- Job: on a pole-mounted fuse cutout, holds the hook on which line crews hang a loadbreak tool.
- Datum: axis of a vertical M10 bolt, at the underside of the steel insert this part is clamped against. x runs forward, z up.
- Insert: 28 mm wide, with 5.5 mm holes at x = -12 and 12 for squaring this part. A 23 mm washer and the nut sit below.
- Hook: U-shaped 8.5 mm steel rod, closed at the back. Its legs run forward from x = 65 at z = -49, 29 mm apart inside, and are welded to this part.
- Fuse holder: its bumper, z = -55 to -48, needs a flat face at x = 79 to stop against.
- Loads: 200 N down on the hook at x = 139, 36 mm to one side; or 200 N backward on the flat face.
- A sloping contact leaf passes above.
- Exposed to weather; 20,000 a year.

The pull on the hook bends this bracket hardest just in front of the bolt, at the edge of the washer. The lever there is 127 mm, so the moment is 25,400 N mm. S355 strip, 28 × 5 mm, takes it at 265 MPa, counting the 5 mm peg in that section as lost. Strip of 4 mm would reach about 410, above the 355 yield.

The strip leaves the insert level, slopes down under the leaf and ends in an upright tab. The tab's front face, at x = 79, stops the bumper. Its 28 mm width fits between the hook's legs with 0.5 mm each side, ready for a weld bead at both edges.

A single bolt alone would let the bracket turn. Two half-sheared pegs, 5 mm across and 2.5 high, sit in the insert's holes and hold it square.

Everything comes from one progressive die, with 6 mm bend radii. Galvanising waits until the hook is welded on, so that the zinc covers the welds.

The model, in OpenSCAD:

```openscad
// Hook bracket. The brief's datum lies at x = 79, z = 250 here.

$fn = 96;

INSERT_Z = 256;
FLAT_T = 12;
UPPER_BOLT_X = 79;
BOLT_HOLE = 11;
PEG_D = 5;
PEG_PITCH = 24;
BRACKET_PEG_H = 2.5;
PEG_X = [for (side = [-1, 1]) UPPER_BOLT_X + side * PEG_PITCH / 2];
CORNER_R = 3;
BRACKET_T = 5;
BRACKET_W = 28;
BRACKET_R = 6;
BRACKET_X = 155.5;
BRACKET_Z = INSERT_Z - FLAT_T / 2 - BRACKET_T / 2;
BRACKET_LINE = [[58, BRACKET_Z], [101.5, BRACKET_Z], [BRACKET_X, 207], [BRACKET_X, 186]];
eps = 0.01;

module rounded(size, r) {
    offset(r = r) offset(delta = -r) square(size);
}

// Sheet bent down along a middle line, level at its start and upright at its end,
// with that inside radius and round corners.
module strip(line, thickness, radius, width) {
    spare = 20;  // run past both ends, trimmed by the outlines
    start = line[0];
    end = line[len(line) - 1];
    length = end[0] - start[0];
    height = start[1] - end[1];

    module under_line() {
        polygon(concat(
            [[start[0] - spare, start[1]]],
            [for (i = [1 : len(line) - 2]) line[i]],
            [[end[0], end[1] - spare], [start[0] - spare, end[1] - spare]]
        ));
    }

    intersection() {
        // bent section
        rotate([90, 0, 0])
            linear_extrude(width + 2, center = true)
                difference() {
                    offset(r = radius + thickness) offset(delta = -radius - thickness / 2) under_line();
                    offset(r = radius) offset(delta = -radius - thickness / 2) under_line();
                }
        // outline from above, round at the start
        translate([start[0], -width / 2, end[1] - spare])
            linear_extrude(height + 2 * spare)
                rounded([length + spare, width], CORNER_R);
        // outline from the front, round at the end
        translate([start[0] - spare, -width / 2, end[1]])
            rotate([90, 0, 90])
                linear_extrude(length + 2 * spare)
                    rounded([width, height + spare], CORNER_R);
    }
}

difference() {
    union() {
        strip(BRACKET_LINE, BRACKET_T, BRACKET_R, BRACKET_W);
        // half-sheared pegs
        for (x = PEG_X)
            translate([x, 0, BRACKET_Z + BRACKET_T / 2 - eps])
                cylinder(d = PEG_D, h = BRACKET_PEG_H + eps);
    }
    translate([UPPER_BOLT_X, 0, BRACKET_Z])
        cylinder(d = BOLT_HOLE, h = BRACKET_T + 2, center = true);
    for (x = PEG_X)
        translate([x, 0, BRACKET_Z - BRACKET_T / 2 - eps])
            cylinder(d = PEG_D, h = BRACKET_PEG_H + eps);
}
```
